At one end of a robot's brush head this plate ties beam, brush roller and motor together and forms the back of a greased chain case; 600 a year are needed, for use in spray. From the beam's axis, u outward and w up, the beam takes M5 screws at (0, ±10), the roller's 6902 bearing (28 x 7 mm) sits at u 87 and must be held endways, and the motor's 12 mm shaft is at u -46.4, sliding 4 mm inward on a plate with M5 screws at u -74.9 and -21.9, w ±25, while a 25 mm bore O-ring round the shaft stays on solid metal. The case is an oblong of 192 x 60 mm centred at u 18.3, with M4 screws at u -17.7 and 54.3; the chain passes under 3 mm from the plate and pulls with up to 600 N.

The bearing sets the thickness: 7 mm for its seat and 3 mm for a lip behind it make 10 mm. I cut 6061-T6 by laser, mill the seat and coat the plate white, with the seat and the threads masked. The lip's hole is 24 mm, so the outer ring rests on it. Two M5 threads, 19 mm either side of the axis, take flanged button head screws. Their 11.8 mm heads reach 0.9 mm over the ring and hold it from the other face, where a plain 9.5 mm head would miss it, so this bearing locates the roller.

The outline follows the chain case, with a 62 mm high pad added at the motor's end for its sliding plate. The shaft's opening is a slot 15 mm wide and 19 mm long. At either end of the 4 mm travel its far edge is 11.5 mm from the shaft's axis, which leaves the O-ring, 12.5 mm in radius, on metal.

With the chain so close, raised screw heads would foul it. The two beam screws are countersunk. The other threads go straight through the plate, so the case and the motor need no nuts. Four of them, the bearing's two and the motor's pair at u -21.9, open into the case, so their screws are fitted with thread lock to keep the spray out; it is renewed when the chain is reset.

The model, in build123d:

```python
"""Drive end plate."""

from build123d import *

SIDES = (1, -1)
UP = (Align.CENTER, Align.CENTER, Align.MIN)
CLEAR = {3: 3.4, 4: 4.5, 5: 5.5, 6: 6.6, 8: 8.4}
SINK_D = 11.4  # countersink for M5, ISO 10642
BEARING = {6000: (10, 26, 8, 15.1), 6001: (12, 28, 8, 17.1), 6002: (15, 32, 9, 20.4), 6902: (15, 28, 7, 19.2)}  # bore, outside, width, inner ring
LEAD_IN = 0.5
PROFILE_T = 20
PROFILE_CORES = (-10, 10)
KEEPER_R = 19  # the screw whose head keeps a bearing in its plate
BRUSH_U = 87
DRIVE_PLATE_T = 10
MOTOR_PAD = 62
CHAIN_PITCH, CHAIN_LINKS, SPROCKET_TEETH = 9.525, 40, 12  # chain 06B-1
CHAIN_CENTRES = (CHAIN_LINKS - SPROCKET_TEETH) / 2 * CHAIN_PITCH
MOTOR_U = BRUSH_U - CHAIN_CENTRES
MOTOR_PLATE_L = 70
MOTOR_SLOT_U = 26.5
MOTOR_SLOT_W = 25
CHAIN_TAKE_UP, SHAFT_SLOT = 4, 15  # the motor slides away from the roller with its plate, for 2 % of wear
BEARING_LIP = 24
CASE_CENTRES = 132
CASE_W = 60
CASE_U = (BRUSH_U + MOTOR_U - CHAIN_TAKE_UP) / 2
CASE_POSTS = (-36, 36)


def circles(holes):
    """A sketch of holes (x, y, diameter)."""
    with BuildSketch() as sketch:
        for x, y, d in holes:
            with Locations((x, y)):
                Circle(d / 2)
    return sketch.sketch


BEAM_END_HOLES = [(0, w) for w in PROFILE_CORES]
MOTOR_SLOTS = [(u * MOTOR_SLOT_U, w * MOTOR_SLOT_W) for u in SIDES for w in SIDES]
MOTOR_TAPS = [(MOTOR_U + u - CHAIN_TAKE_UP / 2, w) for u, w in MOTOR_SLOTS]
KEEPER_TAPS = [(BRUSH_U + s * KEEPER_R, 0) for s in SIDES]
CASE_TAPS = [(CASE_U + u, 0) for u in CASE_POSTS]

with BuildPart() as plate:
    with BuildSketch():
        with Locations((CASE_U, 0)):
            SlotCenterToCenter(CASE_CENTRES, CASE_W)
        with Locations((MOTOR_U - MOTOR_PLATE_L / 2, 0)):
            RectangleRounded(MOTOR_PLATE_L / 2 - MOTOR_U + PROFILE_T / 2, MOTOR_PAD, 2, align=(Align.MIN, Align.CENTER))
        with Locations((MOTOR_U - CHAIN_TAKE_UP / 2, 0)):
            SlotCenterToCenter(CHAIN_TAKE_UP, SHAFT_SLOT, mode=Mode.SUBTRACT)
        add(circles([(BRUSH_U, 0, BEARING_LIP)] + [(*at, 5) for at in MOTOR_TAPS + KEEPER_TAPS] + [(*at, 4) for at in CASE_TAPS]), mode=Mode.SUBTRACT)
    extrude(amount=DRIVE_PLATE_T)
    with Locations(*[(*at, DRIVE_PLATE_T) for at in BEAM_END_HOLES]):
        CounterSinkHole(CLEAR[5] / 2, SINK_D / 2, counter_sink_angle=90)  # the chain runs over these heads
    with Locations((BRUSH_U, 0)):
        Cylinder(BEARING[6902][1] / 2, BEARING[6902][2], align=UP, mode=Mode.SUBTRACT)  # the locating bearing
        Cone(BEARING[6902][1] / 2 + LEAD_IN, BEARING[6902][1] / 2, LEAD_IN, align=UP, mode=Mode.SUBTRACT)

result = plate.part
```
